- A mower's cutting head slides up and down on two ground steel rods of 8 mm, 79.2 mm apart. A round bush on the first rod places the head. This part runs on the second and only keeps the head from turning.
- The rods' spacing may be wrong by 0.4 mm either way.
- Seat: a reamed 12 mm hole through a plastic arm, 25.4 mm long. At its upper end is a recess 14.4 mm across and 1.5 mm deep.
- Room: 0.5 mm above the arm's top and 5 mm below its lower face.
- Load: the mower pushes the head against a root with 100 N, 190 mm off the first rod. That is 240 N sideways on this rod.
- Motion: 40 mm at 1.8 mm/s, a few times a week, greased.
- It must stay put when the head is pulled either way.
- 40,000 a year.

A round bore here would fight the first rod whenever the spacing is off. So the bore is a slot that points at the other rod: 9 mm long, which gives the rod 0.5 mm each way, and 8.04 mm wide, which leaves only 0.04 mm of play against turning.

Brass C360 slides well on greased steel and turns fast from bar; the slot is then broached. The slot's sides are flat, so the rod touches them along a line. Over the bush's 30 mm, 240 N is 8 N/mm, and by Hertz the pressure peaks at √(8 x 72,000/(π x 4)) = 214 MPa, with 72,000 MPa as the joint modulus of steel and brass and 4 mm as the rod's radius. Even bar that yields at only 170 MPa takes about 1.67 x 170 = 284 MPa in such a contact before it yields, so the brass holds. The ends carry more as the rod bends, and will bed in a little.

Outside it measures 12.08 mm, a press fit in the hole. A press fit in plastic can relax, so the bush is also locked both ways: a flange of 14 x 1.5 mm fills the recess above, and a standard 12 mm circlip sits in a groove just under the arm. The wall is thinnest where groove and slot meet, at 1.25 mm. Below the arm the bush sticks out 3.1 mm.

CAD program (build123d, mm):

```python
"""Slotted bush. Its slot points at the other rod, and takes up the error in their spacing."""

import math
from build123d import *

BUSH_HOLE = 12
PRESS = 0.08
BUSH_D, BUSH_BORE, BUSH_L, BUSH_FLANGE, BUSH_GROOVE = BUSH_HOLE + PRESS, 8.04, 30, (14, 1.5), (11.5, 2, 1.1)      # groove for a circlip DIN 471 12: diameter, height, width
BUSH_SLOT = 9


def inset(corners, d):
    """The polygon with each side moved inward by d."""
    p = [Vector(c[0], c[1]) for c in corners]
    turn = math.copysign(1, sum(a.cross(b).Z for a, b in zip(p, p[1:] + p[:1])))
    normals = [Vector(0, 0, turn).cross((b - a).normalized()) for a, b in zip(p, p[1:] + p[:1])]
    moved = [q + (n + m) * (d / (1 + n.dot(m))) for q, n, m in zip(p, normals[-1:] + normals, normals)]
    return [(q.X, q.Y, *c[2:]) for q, c in zip(moved, corners)]


def outline(corners, z=0, d=0):
    """A closed outline at height z through corners (x, y, radius), moved inward by d; the radii follow."""
    p, n = [Vector(c[0], c[1], z) for c in inset(corners, d)], len(corners)
    turn, ends = math.copysign(1, sum(a.cross(b).Z for a, b in zip(p, p[1:] + p[:1]))), []
    for i, c in enumerate(corners):
        a, b = (p[i - 1] - p[i]).normalized(), (p[(i + 1) % n] - p[i]).normalized()
        r = max(c[2] - d * math.copysign(1, b.cross(a).Z * turn), 0.3) if len(c) > 2 and c[2] else 0
        half = math.acos(max(a.dot(b), -1)) / 2
        middle = p[i] + (a + b).normalized() * (r / math.sin(half) - r) if r else None
        ends.append((p[i] + a * (r / math.tan(half)), middle, p[i] + b * (r / math.tan(half)), r))
    edges = []
    for e, following in zip(ends, ends[1:] + ends[:1]):
        if e[3]:
            edges.append(Edge.make_three_point_arc(*e[:3]))
        edges.append(Edge.make_line(e[2], following[0]))
    return Wire(edges)


def prism(corners, z0, z1, d=0):
    return Solid.extrude(Face(outline(corners, z0, d)), (0, 0, z1 - z0))


def rect(x0, x1, y0, y1, r=0):
    return [(x0, y0, r), (x1, y0, r), (x1, y1, r), (x0, y1, r)]


def turned(profile, at=(0, 0)):
    """A solid of revolution about an upright axis at (x, y), from its section (r, z, corner radius)."""
    return Solid.revolve(Face(Plane.XZ * outline(profile)), 360, Axis.Z).moved(Location((*at, 0)))


def ring(outside, inside, z0, z1, edge=0.3):
    """A plain ring with its outer edges broken."""
    r, R = inside / 2, outside / 2
    return turned([(r, z0), (R - edge, z0), (R, z0 + edge), (R, z1 - edge), (R - edge, z1), (r, z1)])


CUT = Mode.SUBTRACT


def make_bush():
    """Runs on a greased guide rod; its flange and a circlip hold it in the plastic arm."""
    r, (flange, high), (groove, z, wide) = BUSH_D / 2, BUSH_FLANGE, BUSH_GROOVE
    with BuildPart() as bush:
        add(turned([(BUSH_BORE / 2, 0), (r - 0.5, 0), (r, 0.5), (r, BUSH_L - high), (flange / 2, BUSH_L - high), (flange / 2, BUSH_L), (BUSH_BORE / 2, BUSH_L)]))
        add(ring(BUSH_D + 2, groove, z, z + wide), mode=CUT)
    return bush.part


with BuildPart() as bush:
    add(make_bush())
    add(prism(rect(-BUSH_SLOT / 2, BUSH_SLOT / 2, -BUSH_BORE / 2, BUSH_BORE / 2, BUSH_BORE / 2 - 0.1), -1, BUSH_L + 1), mode=CUT)

result = bush.part
```
